- Sits on the strut of a drone's detachable leg. It keeps the skid pointing fore and aft, and passes landing loads into the socket.
- Datum: the lower end of the socket's spigot, on the strut's axis.
- The strut is a carbon tube 22 mm across that may not be drilled.
- The spigot is 22.1 mm inside and 25 mm outside at its end. Two opposite notches, 9.2 mm wide and 7.5 mm deep, are cut into that end.
- A screwed collar, 25.1 mm inside, pushes up from a ledge 5.5 mm below the datum.
- Loads: 280 N along the strut, and 4 N m about it when a skid's end scrubs the ground.
- 4,000 a year.

With no holes allowed in the strut, the ring is bonded on. Its bore is 22.08 mm, which leaves a thin film of adhesive, and the outside is 24.6 mm, so it passes inside the collar.

The body is 5.5 mm high and fills the space between spigot and ledge; the collar clamps it there. Two keys rise 7 mm into the notches. They are 9 mm wide at the root and 8.2 mm at the tip, so they find the notches easily and fit with 0.2 mm of play at the bottom. The 4 N m puts about 170 N on each key, or 15 MPa of shear over 9 x 1.26 mm. Landing presses the body's end face with about 4 MPa.

Glass-filled nylon bears both, and a small mould forms keys and bore together. The keys' leaning flanks also let the mould's halves shut without rubbing.

The part in OpenSCAD (millimetres):

```openscad
// Strut ring.

$fn = 96;

SHUT = tan(3.2);  // the lean of an edge along which a mould's halves shut on each other
SIDES = [1, -1];
STRUT_D = 22;
SPIGOT_L = 14;
COLLAR_GAP = 0.5;
COLLAR_DEPTH = 19;
STRUT_RING_D = 24.6;
KEY_W = 9;
KEY_L = 7;
eps = 0.01;

// Bonded on the strut in a jig that lines its two keys up with the skid; they keep the skid fore and aft
module strut_ring() {
    bore = STRUT_D / 2 + 0.04;
    outside = STRUT_RING_D / 2;
    bottom = SPIGOT_L - COLLAR_GAP - COLLAR_DEPTH;
    top = KEY_L + eps;

    difference() {
        rotate_extrude()
            polygon([
                [bore, KEY_L],
                [outside - 0.1, KEY_L],
                [outside, bottom],
                [bore + 0.1, bottom]
            ]);
        for (side = SIDES)
            rotate([90, 0, 0])
                linear_extrude(height = 30, center = true)
                    polygon([
                        [side * KEY_W / 2, 0],
                        [side * 15, 0],
                        [side * 15, top],
                        [side * (KEY_W / 2 - top * SHUT), top]
                    ]);
    }
}

strut_ring();
```
